- Job: turn a cam's lift into the swing of a card stick that opens a toy robot's mouth. At least 15 degrees of swing is needed.
- Datum: hinge axis, at the robot's centre line.
- Hinge: open cradles for a 3 mm pin, about 30 mm apart inside; sprung barbs 7 mm wide clip over the pin 10.3 mm each side of centre.
- Cam: 15 mm disc with 4 mm throw, 2.4 mm wide, 13.1 mm to the right, on an axle 39 mm ahead and 25.8 mm below.
- A motor's rounded cover rises to 4.7 mm below the hinge, from 2 to 31 mm ahead of it.
- Deck: 12.2 mm below the hinge; from 44 mm ahead it slopes down at 51 degrees. A slot over the cam, 3.6 mm wide, runs from 20.5 to 50.5 mm ahead.
- Stick: 8 by 1.5 mm card, standing 42 mm ahead; a child pushes it in.
- Load: about 0.1 N down the stick. The flap returns by weight.
- 50,000 a year.

The load is tiny, so shape and clearance decide everything. A curved ABS sheet, 36 mm wide and 1.6 mm thick, reaches from the hinge over the motor to the stick. A window of 14 by 13 mm lets the motor's cover through when the flap is low.

The cam gives only 8 mm, 39 mm away. I slope the shoe that rides on it by 22 degrees, which gets about 17 degrees of swing. The shoe tapers from 2 mm wide at the sheet to 1.6 mm at the cam, within the cam's width, and is 18 mm long, because the contact travels.

One 3 mm rod, 35 mm long, forms both hinge pins. The sheet's tail narrows to 29.5 mm, so the cradles locate it sideways. The stick's socket is 5 mm deep and tapers from 1.52 mm, which wedges the card without glue; a cross rib braces it. The mould parts along the middle of the sheet and through the pins, so it needs no slide.

The model, in CadQuery:

```python
"""Cam flap. The hinge axis is x, ahead is -y, and the stick stands along z.

On the level robot, at mid-swing, the flap is turned up in front by FLAP_TILT degrees from how it is drawn here.
"""

from math import acos, asin, cos, degrees, radians, sin, tan
import cadquery as cq

WALL = 1.5
FINE_DRAFT = 0.6
END_PLAY = 0.2
RIB_T = 1.2
CAM_D = 15
CAM_THROW = 4
CAM_X = 13.1
CAM_ANGLE = 104
BODY_W = 34
HINGE_Y, HINGE_Z, HINGE_D, FLAP_TILT = 39, 25.8, 3, 10  # so far back that the stick can't lock on the lid
CRADLE_X, CRADLE_T = 15.8, 1.7
FLAP_W, FLAP_T, FLAP_R, FLAP_ARC, FLAP_FLAT = 36, 1.6, 42, 48, 28
HUMP_WINDOW_W, HUMP_WINDOW_L, HUMP_WINDOW_Y = 14, 13, -27
SHOE_Y, SHOE_L, SHOE_T, SHOE_ANGLE = -32, 18, 2.1, 22  # its slope gives the flap 17 degrees from the cam's 8 mm
STICK_Y, STICK_FOOT, SOCKET_TOP = -42, -10.5, -5.5
STICK_W = 8
STICK_T = 1.5


def drafted(width, length, z0, z1, at=(0, 0), draft=FINE_DRAFT):
    """A block, width by length at z0, that narrows toward z1."""
    less = abs(z1 - z0) * tan(radians(draft))
    return (
        cq.Workplane("XY", origin=(*at, z0))
        .rect(width, length)
        .workplane(offset=z1 - z0)
        .rect(width - 2 * less, length - 2 * less)
        .loft(ruled=True)
    )


def polar(radius, angle):
    return radius * cos(angle), radius * sin(angle)


def mirrored(half):
    return half + [(-x, y) for x, y in reversed(half)]


def level(y, z):
    """A point of the flap's side view, given level with the chassis."""
    tilt = radians(FLAP_TILT)
    return y * cos(tilt) - z * sin(tilt), y * sin(tilt) + z * cos(tilt)


FLAP_CENTRE = level(-FLAP_FLAT, FLAP_T / 2 - FLAP_R)


def on_arc(radius, angle):
    """A point of the side view, on an arc about FLAP_CENTRE, angle degrees ahead of its top."""
    y, z = polar(radius, radians(90 + angle))
    return FLAP_CENTRE[0] + y, FLAP_CENTRE[1] + z


def under_flap():
    """All that lies under the middle of the flap's sheet."""
    radius = FLAP_R - FLAP_T / 2
    tip = on_arc(radius, FLAP_ARC)
    return (
        cq.Workplane("YZ")
        .moveTo(0, 0)
        .lineTo(*on_arc(radius, FLAP_TILT))
        .threePointArc(on_arc(radius, (FLAP_TILT + FLAP_ARC) / 2), tip)
        .lineTo(-2 * FLAP_R, tip[1])
        .lineTo(-2 * FLAP_R, -2 * FLAP_R)
        .lineTo(FLAP_R, -2 * FLAP_R)
        .lineTo(FLAP_R, 0)
        .close()
        .extrude(FLAP_R, both=True)
    )


slope = radians(SHOE_ANGLE)
shoe_drop = HINGE_Y * sin(slope) + HINGE_Z * cos(slope) - CAM_D / 2 - CAM_THROW * cos(radians(CAM_ANGLE) - slope)
under, socket_w, socket_l = under_flap(), STICK_T + 2 * WALL, STICK_W + 2 * WALL

high, ahead = polar(FLAP_R - FLAP_T / 2, radians(FLAP_ARC))
outer_r, outer_end = FLAP_R, degrees(asin(ahead / FLAP_R))
inner_r, inner_end = FLAP_R - FLAP_T, degrees(acos(high / (FLAP_R - FLAP_T)))
flap = (
    cq.Workplane("YZ")
    .moveTo(*on_arc(outer_r, FLAP_TILT))
    .lineTo(*level(0, FLAP_T / 2))
    .lineTo(*level(0, -FLAP_T / 2))
    .lineTo(*on_arc(inner_r, FLAP_TILT))
    .threePointArc(on_arc(inner_r, (FLAP_TILT + inner_end) / 2), on_arc(inner_r, inner_end))
    .lineTo(FLAP_CENTRE[0] - ahead, FLAP_CENTRE[1] + high)
    .lineTo(*on_arc(outer_r, outer_end))
    .threePointArc(on_arc(outer_r, (FLAP_TILT + outer_end) / 2), on_arc(outer_r, FLAP_TILT))
    .close()
    .extrude(FLAP_W / 2, both=True)
)

# the tail lies between the cradles
flap = flap.cut(
    cq.Workplane("XY")
    .pushPoints([(s * (CRADLE_X - CRADLE_T / 2 - END_PLAY + FLAP_W / 4), 0) for s in (-1, 1)])
    .box(FLAP_W / 2, 4 * HINGE_D, 4 * HINGE_D)
)

# clears the motor's hump
flap = flap.cut(
    cq.Workplane("XY", origin=(0, HUMP_WINDOW_Y, 0))
    .rect(HUMP_WINDOW_W, HUMP_WINDOW_L)
    .extrude(STICK_FOOT)
    .edges("|Z")
    .fillet(2)
)

flap = flap.union(cq.Workplane("YZ").circle(HINGE_D / 2).extrude((BODY_W + 1) / 2, both=True))

# shoe that rides on the cam, and the foot of the stick's socket
above_cam = (
    cq.Workplane("XY")
    .box(4 * FLAP_R, 4 * FLAP_R, 2 * FLAP_R, centered=(True, True, False))
    .translate((0, 0, -shoe_drop))
    .rotate((0, 0, 0), (1, 0, 0), FLAP_TILT - SHOE_ANGLE)
)
shoe = (
    drafted(SHOE_T, SHOE_L, 0, -HINGE_Y, (CAM_X, SHOE_Y))
    .intersect(above_cam)
    .intersect(under)
)
foot = drafted(socket_w, socket_l, 0, STICK_FOOT - RIB_T, (0, STICK_Y)).intersect(under)

# socket, braced on both sides
socket = (
    cq.Workplane("XZ", origin=(0, STICK_Y, 0))
    .polyline(mirrored([(8, STICK_FOOT), (socket_w / 2 - 0.3, SOCKET_TOP)]))
    .close()
    .extrude(2, both=True)
    .intersect(drafted(FLAP_W, 1.4, STICK_FOOT, 0, (0, STICK_Y)))
    .union(drafted(socket_w, socket_l, STICK_FOOT - 5, SOCKET_TOP, (0, STICK_Y)))
    .cut(under)
)

flap = flap.union(shoe).union(foot).union(socket)
flap = flap.cut(drafted(STICK_T + 0.02, STICK_W + 0.02, SOCKET_TOP, STICK_FOOT, (0, STICK_Y)))  # its taper wedges the card

result = flap
```
